Tablet thickness on a rotary press is set by swinging an eccentric shaft 45° either way from mid-travel; this wheel turns the shaft, holds it and ends the swing. Measured outward from the machine body's face, the shaft's 60 mm seat runs from 0.5 to 38.5 mm, with an 18 mm wide key that stands 4 mm proud and points left at mid-travel; a fixed 16 mm pin, 52 mm above the shaft's axis, reaches 25 mm out; and a steel worm, single-start, right-handed, of module 3 and 36 mm pitch diameter, passes at right angles 93 mm from that axis and 28 mm out, for a ratio of 50:1. The worm's bracket flanks the rim with two corners, each 71 mm from the shaft's axis toward the worm and 36 mm to the side. The worst pressing force gives 104 kN × 4 mm of crank = 416 N m with friction left out; the drive is moved rarely and greased by hand, and 80 wheels are needed a year.

Fifty teeth of module 3 give the ratio and a pitch radius of 75 mm, where the load is 416 / 0.075 = 5.5 kN. The rim is therefore throated to wrap the worm, so that the teeth touch it along a line and not at a point. The blank is turned from CuAl10 bronze to run on the steel worm, the teeth are cut on a five-axis mill, and the keyway is broached.

The 26 mm wide rim is centred on the worm and starts 15 mm from the body, so the pin enters it by 10 mm. There a 16.2 mm wide curved slot lets the pin travel 45° each way, which limits the eccentric to 4 × sin 45° = 2.8 mm up or down. About 11 mm of metal remains between slot and tooth roots.

The rim is 158 mm across, which clears the corners of the worm's bracket by √(71² + 36²) − 79 = 0.6 mm. At 159 mm the gap would be only 0.1 mm, which ordinary machining tolerances can use up.

An 86 mm hub reaches back along the seat and passes the pin by 52 − 8 − 43 = 1 mm. A radial M8 hole over the keyway takes a set screw, which keeps the wheel from sliding.

The part in CadQuery (millimetres):

```python
"""Thickness wheel. z runs outward from the middle of the rim, 28 mm from the body's face; at mid-travel x points left, to the key, and y down.
BOX_OUT is the body's face, measured from the press's axis."""

import math
import cadquery as cq


def sin(angle):
    return math.sin(math.radians(angle))


def cos(angle):
    return math.cos(math.radians(angle))


def tan(angle):
    return math.tan(math.radians(angle))


def polar(r, angle):
    """The point at that radius and angle, clockwise from -y."""
    return -r * sin(angle), -r * cos(angle)


HUB_SEAT = 60
HUB_D = 86
BOX_OUT = 332
SEAT_Y = BOX_OUT + 0.5
HUB_SCREW = SEAT_Y + 7.5  # a set screw on the key
SMALL_MODULE = 3
SMALL_PITCH_D = 36
THICK_TEETH = 50
THICK_WHEEL_W = 26
THICK_RIM_D = 158  # clears the corners of the worm's bracket by 0.6
BEVEL = 56
THICK_SWING = 45
STOP_PIN_R = 52
STOP_PIN_D = 16
THICK_Y = BOX_OUT + BEVEL / 2


KEYS = {12: (4, 4, 2.5), 28: (8, 7, 4), 35: (10, 8, 5), 60: (18, 11, 7), 65: (18, 11, 7), 80: (22, 14, 9), 85: (22, 14, 9)}  # DIN 6885: width, height, depth


def keyway(d, z0, z1):
    width, height, depth = KEYS[d]
    return cq.Workplane("XY", origin=(0, 0, z0)).box(d / 2 - depth + height + 0.3, width, z1 - z0, centered=(False, True, False))


def throated_blank(module, count, pitch_d, width):
    """A worm wheel's rim, hollowed to wrap its worm."""
    rim = THICK_RIM_D / 2
    return (
        cq.Workplane("XZ")
        .polyline([(0, -width / 2), (rim - module, -width / 2), (rim, module / 2 - width / 2), (rim, width / 2 - module / 2), (rim - module, width / 2), (0, width / 2)])
        .close()
        .revolve(360, (0, 0, 0), (0, 1, 0))
        .cut(cq.Workplane(obj=cq.Solid.makeTorus((module * count + pitch_d) / 2, pitch_d / 2 - module)))
    )


def tooth_space(module, count, pitch_d, width):
    """The space on +x between two teeth of a worm wheel. In every plane across the wheel's axis its flanks roll on those of the worm, so that the two touch along a line.
    The root is round, and the backlash is a tenth of the module."""
    pitch, worm = module * count / 2, pitch_d / 2
    tip, half = worm + module, module * (math.pi / 4 + 0.05)
    nose = (half - module * tan(20)) / cos(20)

    def rolled(r, u, dr, du, z):
        """Where the point (r, u) of the thread, which runs on toward (dr, du), meets the wheel at the height z."""
        near = math.sqrt(r ** 2 - z ** 2)
        x, y = worm - near, u + module / 2 * math.asin(z / r)
        touch = x * r * dr / (du * near - module / 2 * z * dr / r)
        turn = (y - touch) / pitch
        c, s = math.cos(turn), math.sin(turn)
        return cq.Vector((pitch + x) * c - touch * s, (pitch + x) * s + touch * c, z)

    def section(z):
        first = math.hypot(worm - 1.45 * module, z)
        flanks = [[rolled(r, s * (half - (r - worm) * tan(20)), 1, -s * tan(20), z) for r in (first + (tip - first) * k / 6 for k in range(7))] for s in (-1, 1)]
        root = [rolled(tip + nose * (cos(a) - sin(20)), nose * sin(a), -sin(a), cos(a), z) for a in range(-70, 71, 10)]
        splines = [cq.Edge.makeSpline(points, parameters=list(range(len(points)))) for points in (flanks[0], root, flanks[1][::-1])]
        return cq.Wire.assembleEdges(splines + [cq.Edge.makeLine(flanks[1][0], flanks[0][0])])

    return cq.Solid.makeLoft([section((width / 2 + 0.2) * k / 4) for k in range(-4, 5)])


def throated_teeth(module, count, pitch_d, width):
    """A worm wheel with a tooth on +x."""
    space = tooth_space(module, count, pitch_d, width)
    spaces = cq.Workplane("XY").polarArray(0, 180 / count, 360, count).eachpoint(lambda loc: space.moved(loc))
    return throated_blank(module, count, pitch_d, width).cut(spaces, clean=False)


def arc_slot(r, width, a0, a1, z0, z1):
    inner, outer, mid = r - width / 2, r + width / 2, (a0 + a1) / 2
    (x0, y0), (x1, y1) = polar(r, a0), polar(r, a1)
    return (
        cq.Workplane("XY", origin=(0, 0, z0))
        .moveTo(*polar(inner, a0))
        .threePointArc(polar(inner, mid), polar(inner, a1))
        .threePointArc((x1 - width / 2 * cos(a1), y1 + width / 2 * sin(a1)), polar(outer, a1))
        .threePointArc(polar(outer, mid), polar(outer, a0))
        .threePointArc((x0 + width / 2 * cos(a0), y0 - width / 2 * sin(a0)), polar(inner, a0))
        .close()
        .extrude(z1 - z0)
    )


back, half = SEAT_Y - THICK_Y, THICK_WHEEL_W / 2

result = (
    throated_teeth(SMALL_MODULE, THICK_TEETH, SMALL_PITCH_D, THICK_WHEEL_W)
    .union(cq.Workplane("XY", origin=(0, 0, back)).circle(HUB_D / 2).extrude(-half - back))
    .cut(cq.Workplane("XY", origin=(0, 0, back)).circle(HUB_SEAT / 2).extrude(half - back))
    .faces("<Z")
    .edges(cq.selectors.RadiusNthSelector(0))
    .chamfer(1)
    .cut(keyway(HUB_SEAT, back, half))
    .cut(arc_slot(STOP_PIN_R, STOP_PIN_D + 0.2, -THICK_SWING, THICK_SWING, -half, half))
    .cut(cq.Workplane("YZ", origin=(0, 0, HUB_SCREW - THICK_Y)).circle(8 / 2).extrude(HUB_D / 2))
)
```
